An operator's console for a welding cell has an opening in its back, through which a small computer and the wiring are reached. This part shuts it.

- The opening is 520 square, its centre 370 above the floor, in a flat 2 mm steel wall.
- M4 nuts are welded inside the wall at ±270, ±270 from the opening's centre.
- Cable fittings in the same wall reach up to 70 above the floor, and the wall is 628 wide.
- It keeps out spatter and hands; it carries no load and needs no seal.
- One technician takes it off a few times a year.
- It should look like the rest of the console, which is painted sheet.

Quantity: 150 a year.

Nothing loads this cover, so it stays a flat sheet with no bends: 2 mm DC01, laser-cut and powder-coated. The same sheet as the wall also gives it the same look.

At 560 square it laps the opening by 20 mm all round. The nuts then sit in the middle of the lap, with nearly 8 mm of sheet outside each 4.5 mm hole. The lower edge comes to 90 above the floor, clear of the cable fittings, and 34 mm of wall stay free at each side.

It weighs 0.56 × 0.56 × 0.002 × 7,850 = 4.9 kg, which one person can hold up while starting a screw. Corners of radius 5 are kinder to hands. With only four screws the long edges may drum a little, which I accept on a still console.

CAD program (FreeCAD, mm):

```python
"""Service cover."""

import FreeCAD as App
import Part
from FreeCAD import Vector

BOTH = (-1, 1)
CLEAR = {4: 4.5}


def grid(dx, dy, x=0, y=0):
    return [(x + i * dx / 2, y + j * dy / 2) for i in BOTH for j in BOTH]


def plate(half, r, t, holes, d):
    """A flat piece on z = 0."""
    part = Part.makeBox(2 * half, 2 * half, t, Vector(-half, -half, 0))
    corners = [e for e in part.Edges if abs(e.CenterOfMass.z - t / 2) < 1e-6]
    part = part.makeFillet(r, corners)
    return part.cut([Part.makeCylinder(d / 2, t + 2, Vector(x, y, -1)) for x, y in holes])


CASE_T = 2
SERVICE_W = 520  # a cover at the back

half = SERVICE_W / 2 + 20

result = plate(half, 5, CASE_T, grid(SERVICE_W + 20, SERVICE_W + 20), CLEAR[4])
Part.show(result)
```
